This upright plate joins a stepper motor to the base of a linear slide, and also holds the slide's home switch. Positions are from the middle of its foot on the motor's side: x across, y away from the motor, z up.

- Motor: 42 mm square, axis at z = 27. Pilot 21.96 mm across, 2 high. Four M3 threads on a 31 mm square, which screws may enter by 3.5 mm.
- An 8 mm screw turns on the axis.
- Base: two M4 screws at x = ±8 enter 8.5 mm; two 3 mm dowels at x = ±16 stand 4 mm proud; all at y = 7.5.
- Rail: starts at y = 15.5.
- Switch, on the left side at z = 27: two M2.5 screws 8 mm apart at y = 6 enter 5.8 mm. Its fork, 13.4 high, fills y = 9 to 15 and reaches 7.8 mm in from the side. A vane in the fork comes to x = -12.5 and y = 9.25.
- The carriage's three screw heads, 5.5 mm across, stop against the front face, at y = 15: one at x = 0 and z = 16, two at x = ±9.5 and z = 32.5.
- Thrust: 375 N along the axis, both ways.
- 3,000 a year.

Motor, switch and base all meet in this plate, so it is one block of 6061-T6, milled and anodised, 42 wide, 48 high and 15 thick. Its top is level with the motor's.

A 22 mm recess, 2.5 deep, takes the pilot and sets the motor's axis. The motor's screws come from the front. Their heads sink 2.5 mm, which keeps the stop face clear and leaves 12.5 mm under the head, so a 16 mm screw enters the motor by the 3.5 allowed.

The switch's fork lies in a pocket cut from the front at the left edge: 10 mm in from the side, 13.8 high and 6.2 deep. That gives the fork 0.2 mm above, below and behind, and clears the vane by 1.5 mm at the side and 0.45 at its tip. The 8.8 mm left behind the pocket holds the switch's M2.5 threads.

The dowel holes are reamed to 3.02 mm, so the plate slips on, and the M4 threads are 10 deep.

The model, in OpenSCAD:

```openscad
// Motor plate.

$fn = 96;

WIDTH = 42;
AXIS_Z = 35;
EDGE = 0.3;
LEAD_IN = 0.4;
M25 = 2.5;
M4 = 4;
PITCH_M25 = 0.45;
PITCH_M4 = 0.7;
CLEAR_M3 = 3.4;
SINK_M3 = 6;
TAP_RUNOUT = 2;  // pitches drilled beyond a thread
BASE_T = 8;
FOOT_THREAD = 10;
MOTOR_FEET = 16;
MOTOR_DOWELS = 32;
DOWEL_SLIP = 3.02;
DOWEL_REAMED = 4.5;
DOWEL_DRILL = 2.8;
DOWEL_DRILLED = 5.5;
PLATE_T = 15;
PLATE_R = 5;
NEMA_HOLES = 31;
PILOT_D = 22;
PILOT_DEPTH = 2.5;
PLATE_BORE = 16;
PLATE_SINK = 2.5;
// room for the switch's fork
POCKET_REACH = 10;
POCKET_PLAY = 0.2;
POCKET_R = 2.2;
SWITCH_W = 13.4;
SWITCH_HOLES = 8;
SWITCH_HOLE_Y = 6;
FORK_T = 6;
SWITCH_THREAD = 7;
AXIS_H = AXIS_Z - BASE_T;
PLATE_H = AXIS_H + WIDTH / 2;
EPS = 0.01;

module pair(span)
    for (x = [-span / 2, span / 2])
        translate([x, 0, 0]) children();

module grid(across, along)
    for (y = [-along / 2, along / 2])
        translate([0, y, 0]) pair(across) children();

// A place whose z points away from the motor.
module forward(y, x = 0, z = AXIS_Z)
    translate([x, y, z]) rotate([-90, 0, 0]) children();

// A place whose z points to the back of the motor.
module rearward(y, x = 0, z = AXIS_Z)
    translate([x, y, z]) rotate([90, 0, 0]) children();

// A place whose z points left, to the switch's side.
module leftward(x, y, z)
    translate([x, y, z]) rotate([0, -90, 0]) children();

// A hole from z = 0 downwards.
module hole(diameter, depth)
    translate([0, 0, -depth]) cylinder(d = diameter, h = depth + EPS);

module tapped_hole(size, pitch, depth) {
    hole(size, depth);
    hole(size - pitch, depth + TAP_RUNOUT * pitch);
}

// A bore with a chamfer at its mouth.
module seat(diameter, depth, lead_in = LEAD_IN) {
    hole(diameter, depth);
    translate([0, 0, -lead_in])
        cylinder(r1 = diameter / 2, r2 = diameter / 2 + lead_in + EPS, h = lead_in + EPS);
}

module counterbore_hole(diameter, sink, sink_depth, depth) {
    hole(diameter, depth + EPS);
    hole(sink, sink_depth);
}

module foot_holes(screws, dowels) {
    pair(screws) tapped_hole(M4, PITCH_M4, FOOT_THREAD);
    pair(dowels) {
        hole(DOWEL_SLIP, DOWEL_REAMED);
        hole(DOWEL_DRILL, DOWEL_DRILLED);
    }
}

module outline()
    hull() {
        translate([-WIDTH / 2, 0]) square([WIDTH, PLATE_H - PLATE_R]);
        pair(WIDTH - 2 * PLATE_R)
            translate([0, PLATE_H - PLATE_R]) circle(PLATE_R);
    }

module blank()
    rearward(PLATE_T, z = 0)
        hull() {
            linear_extrude(PLATE_T) offset(delta = -EDGE) outline();
            translate([0, 0, EDGE]) linear_extrude(PLATE_T - 2 * EDGE) outline();
        }

module pocket()
    rearward(PLATE_T, x = -WIDTH / 2, z = AXIS_H)
        translate([0, 0, -EPS])
            linear_extrude(FORK_T + POCKET_PLAY + EPS)
                offset(r = POCKET_R)
                    square([2 * (POCKET_REACH - POCKET_R),
                            SWITCH_W + 2 * (POCKET_PLAY - POCKET_R)], center = true);

module plate()
    difference() {
        blank();
        pocket();
        rearward(0, z = AXIS_H) seat(PILOT_D, PILOT_DEPTH);
        forward(PLATE_T, z = AXIS_H) {
            seat(PLATE_BORE, PLATE_T);
            grid(NEMA_HOLES, NEMA_HOLES)
                counterbore_hole(CLEAR_M3, SINK_M3, PLATE_SINK, PLATE_T);
        }
        translate([0, PLATE_T / 2, 0]) rotate([180, 0, 0])
            foot_holes(MOTOR_FEET, MOTOR_DOWELS);
        leftward(-WIDTH / 2, SWITCH_HOLE_Y, AXIS_H)
            pair(SWITCH_HOLES) tapped_hole(M25, PITCH_M25, SWITCH_THREAD);
    }

plate();
```
